To fold a drone's landing leg, the user draws a spring latch 4.5 mm down the leg with finger and thumb. We need the grip for each end of the latch's cross pin. The pin is 4 mm thick and comes out through a slot, 5.1 mm wide, in a flat on the leg's fork. Its shoulder stands 0.2 mm proud of that flat, followed by an M3 stud 4.5 mm long.

Latched, the pin is 16 mm below the hinge. The flat ends at a step 24.5 mm below the hinge, and the grip must not touch it at the bottom of the stroke. The pull is 4 to 7 N. Mud, wet grass and gloves are normal. 2,400 a year.

At full stroke the pin is 20.5 mm below the hinge, which leaves 4 mm to the step. A 7 mm diameter therefore clears it by 0.5 mm.

The knob is 4.5 mm high, the length of the stud, so the M3 thread runs right through and the stud ends flush. A straight rim, 2 mm high, gives the finger an edge to pull on. Above it the knob domes in to 4.5 mm, so that it doesn't snag. A pull of 7 N is light enough for so small a grip.

I turn it from 303 stainless bar in one chucking. It resists wet grass and cuts freely, and strength hardly matters here. The flat inner face seats on the pin's shoulder and so keeps its 0.2 mm off the fork. Thread locker holds it.

The model, in FreeCAD:

```python
"""Latch knob."""

import math

import FreeCAD as App
import Part
from FreeCAD import Vector

LATCH_STUD = 4.5
KNOB_D, KNOB_RIM, KNOB_TOP_D = 7, 2, 4.5

top = Vector(KNOB_TOP_D / 2, 0, LATCH_STUD)
rim = Vector(KNOB_D / 2, 0, KNOB_RIM)
outline = Part.makePolygon([
    top,
    Vector(3 / 2, 0, LATCH_STUD),
    Vector(3 / 2, 0, 0),
    Vector(KNOB_D / 2, 0, 0),
    rim,
])

# The crown bulges outwards with a radius of KNOB_D / 2
chord = rim - top
sagitta = KNOB_D / 2 - math.sqrt((KNOB_D / 2) ** 2 - (chord.Length / 2) ** 2)
outward = Vector(-chord.z, 0, chord.x).normalize()
middle = (top + rim) * 0.5 + outward * sagitta
crown = Part.Arc(rim, middle, top).toShape()

profile = Part.Face(Part.Wire(outline.Edges + [crown]))
knob = profile.revolve(Vector(0, 0, 0), Vector(0, 0, 1), 360)

result = knob
Part.show(result)
```
